Two carriages in a lift stage each slide on a pair of hardened, ground 10 mm rods. I want plain bearings for them, one at each end of every bore: eight a stage, 2,400 a year.

The bores are 12 mm in aluminium and 24 mm long, with a 0.3 mm chamfer at the mouths. In the lower carriage, oil arrives through a 3 mm hole halfway along, so keep the middle of the bore free; the upper rods are oiled directly. The worst bearing carries about 200 N, at speeds up to 10 mm/s, in a clean dry room. Play on the rod should be a few hundredths of a millimetre, since it shows up as tilt at the platform.

Slow, oiled sliding on a hardened rod suits phosphor bronze, and a plain ring at this volume is bar-lathe work.

I make it 8 mm long. Two of them leave 8 mm clear in the middle of the bore, where the lower carriage's oil enters and collects. The pressure is 200 N over 10 x 8 mm, or 2.5 MPa, which is light for bronze. A longer bush would take room from the oil without steadying the carriage: the tilt is set by the play and the distance between the pair's outer ends, which stays about 24 mm.

The outside is 12.04 mm, a press fit that needs no other fixing. Pressing closes the bore by up to 0.03 mm, so it is turned to 10.06 mm. That leaves at least 0.03 mm of running play on the rod. All four edges have a 0.3 mm chamfer, which starts the bush into its seat and lets the rod enter without scraping.

The model, in build123d:

```python
"""Guide bush."""

from build123d import *

ROD_D = 10
GUIDE_SEAT, GUIDE_BUSH_L = 12, 8
PRESS = 0.04
RUN = 0.03
CLOSE = 0.03  # a bush's bore closes by up to this much when it is pressed in
RING_EDGE = 0.3
ON_FLOOR = (Align.CENTER, Align.CENTER, Align.MIN)
bore = ROD_D + RUN + CLOSE
d = GUIDE_SEAT + PRESS
length = GUIDE_BUSH_L
edge = RING_EDGE

with BuildPart() as part:
    Cylinder(d / 2, length, align=ON_FLOOR)
    Hole(bore / 2)
    chamfer(part.edges().filter_by(GeomType.CIRCLE), edge)

result = part.part
```
